A triangular plastic guide steers pallets round the inside of a conveyor curve. It needs a bracket between the two inner belt heads. The datum is the corner where the two track edges cross; heights are from the guide's underside.

- Heads: one along each track, with a vertical face 12.1 mm outside the track edge, reaching 92 mm down. On each face are three M5 threads: 35 and 95 mm along at 52 mm down, and 65 mm along at 22 mm down.
- Each face has an open 47 mm bore, 65 mm along and 52 mm down, to be covered.
- Guide: 20 mm thick, rests on top; two M6 screws, each 150 mm along one track and 29 mm out from its edge. It must shift 2 mm each way along the corner's diagonal, then clamp.
- Load: 100 N away from the track, at the guide's top edge over a screw.
- 600 a year.

Both heads and the guide meet in one piece, so I bend it from a single 3 mm sheet of S355: a level top with a flange down along each head.

The flanges are 60 mm deep, enough for all three screws. From each a leg runs on down to 92 mm and closes the bore. The screw holes are 6 mm, which leaves a little play for two heads that are never exactly square.

The guide's screws pass through slots at 45°. A slot 6.6 mm wide with 3.4 mm between its centres gives an M6 screw 4 mm of travel in all.

The load acts 42 mm above the top M5 screw and bends the flange. Over the 60 mm between the outer screws, less the top screw's hole, that is 100 × 42 / (54 × 3²/6) = 52 MPa. The load also stands 150 mm along, 85 mm from the middle of the screws, and twists the flange. If this flange alone held that, it would add a shear of 3 × 100 × 85 / (54 × 3²) = 52 MPa, together √(52² + 3 × 52²) = 104 MPa, against a yield of 355 MPa. A gusset across the corner stiffens the two arms. They run on to 250 mm, with a 6.6 mm hole near each end.

The part in FreeCAD (millimetres):

```python
"""Guide bracket. Its top face is z = 0; x and y are the track's. Each flange is screwed to the three flange holes of an inner head."""

import math

import FreeCAD as App
import Part
from FreeCAD import Vector

TRACK = 240
SHAFT_Z = 70
CLEAR = {3: 3.4, 4: 4.5, 5: 5.5, 6: 6.6, 8: 9}  # clearance holes, ISO 273 medium
BEAM_W = 45
BEAM_H = 90
BEAM_Z = 32
FRAME = TRACK + 15
LANES = (BEAM_W / 2, FRAME - BEAM_W / 2)
HEAD_L = 130
HEAD_W = 69.2
HEAD_END, HEAD_SIDE = HEAD_L / 2, HEAD_W / 2
HEAD_BOTTOM = -40
FLANGE_PCD = 60
GUIDE_Z = BEAM_Z + BEAM_H
INNER_BACK = 43
INNER_SCREW, INNER_SCREW_LANE = 150, 29
INNER_TRIM = 2  # the inner guide is set to the pallet along the diagonal, so far each way
ARM_T, ARM_FROM, ARM_TO, ARM_H, ARM_HOLE, GUSSET = 3, 24, 250, 60, 242, 130
ARM_FACE = HEAD_SIDE - LANES[0]
LEG_FROM, LEG_TO, ARM_SCREW_HOLE = 40, 117, 6  # the legs lie on the inner heads and cover their bores
LEG_H = GUIDE_Z - SHAFT_Z - HEAD_BOTTOM

DOWN = Vector(0, 0, -1)


def polar(radius, angle, z=0):
    return Vector(radius * math.cos(math.radians(angle)), radius * math.sin(math.radians(angle)), z)


def twin(point):
    """The same place on the entry side: mirrored about the corner's diagonal."""
    return Vector(point.y, point.x, point.z)


INNER_HOLES = [Vector(INNER_SCREW, INNER_SCREW_LANE, 0), twin(Vector(INNER_SCREW, INNER_SCREW_LANE, 0))]
ARM_HOLES = [Vector(ARM_HOLE, INNER_SCREW_LANE, 0), twin(Vector(ARM_HOLE, INNER_SCREW_LANE, 0))]
FLANGE_HOLES = [polar(FLANGE_PCD / 2, angle) for angle in (0, 90, 180)]


def outline(*points):
    return Part.Face(Part.makePolygon([*points, points[0]]))


def bent_section(along_y, down_z, t):
    """A sheet bent at a radius of its thickness, with the outer corner at the origin."""
    r = 2 * t
    outer = r - r * math.cos(math.radians(45))
    inner = r - t * math.cos(math.radians(45))
    edges = [
        Part.LineSegment(Vector(0, r, 0), Vector(0, along_y, 0)),
        Part.LineSegment(Vector(0, along_y, 0), Vector(0, along_y, -t)),
        Part.LineSegment(Vector(0, along_y, -t), Vector(0, r, -t)),
        Part.Arc(Vector(0, r, -t), Vector(0, inner, -inner), Vector(0, t, -r)),
        Part.LineSegment(Vector(0, t, -r), Vector(0, t, -down_z)),
        Part.LineSegment(Vector(0, t, -down_z), Vector(0, 0, -down_z)),
        Part.LineSegment(Vector(0, 0, -down_z), Vector(0, 0, -r)),
        Part.Arc(Vector(0, 0, -r), Vector(0, outer, -outer), Vector(0, r, 0)),
    ]
    return Part.Face(Part.Wire([edge.toShape() for edge in edges]))


def bracket_top_plan():
    half = [
        Vector(ARM_FROM, ARM_FACE + 2 * ARM_T, 0),
        Vector(ARM_TO, ARM_FACE + 2 * ARM_T, 0),
        Vector(ARM_TO, INNER_BACK, 0),
        Vector(GUSSET, INNER_BACK, 0),
    ]
    return outline(*half, *map(twin, reversed(half)))


def bracket_slots():
    x, r = (2 * INNER_TRIM - (CLEAR[6] - 6)) / 2, CLEAR[6] / 2
    edges = [
        Part.LineSegment(Vector(-x, -r, 0), Vector(x, -r, 0)),
        Part.Arc(Vector(x, -r, 0), Vector(x + r, 0, 0), Vector(x, r, 0)),
        Part.LineSegment(Vector(x, r, 0), Vector(-x, r, 0)),
        Part.Arc(Vector(-x, r, 0), Vector(-x - r, 0, 0), Vector(-x, -r, 0)),
    ]
    slot = Part.Face(Part.Wire([edge.toShape() for edge in edges]))
    slot.rotate(Vector(0, 0, 0), Vector(0, 0, 1), 45)
    return [slot.translated(point) for point in INNER_HOLES]


flange = bent_section(3 * ARM_T, ARM_H, ARM_T).translated(Vector(ARM_FROM, ARM_FACE, 0))
flange = flange.extrude(Vector(ARM_TO - ARM_FROM, 0, 0))
leg = Part.makeBox(LEG_TO - LEG_FROM, ARM_T, LEG_H - ARM_H, Vector(LEG_FROM, ARM_FACE, -LEG_H))
flange = flange.fuse(leg)
for hole in FLANGE_HOLES:
    place = Vector(HEAD_END + hole.x, ARM_FACE, SHAFT_Z - GUIDE_Z + hole.y)
    flange = flange.cut(Part.makeCylinder(ARM_SCREW_HOLE / 2, ARM_T, place, Vector(0, 1, 0)))

top = bracket_top_plan().extrude(DOWN * ARM_T)
bracket = top.multiFuse([flange, flange.mirror(Vector(0, 0, 0), Vector(1, -1, 0))]).removeSplitter()
for slot in bracket_slots():
    bracket = bracket.cut(slot.extrude(DOWN * ARM_T))
for hole in ARM_HOLES:
    bracket = bracket.cut(Part.makeCylinder(CLEAR[6] / 2, ARM_T, hole, DOWN))

result = bracket
Part.show(result)
```
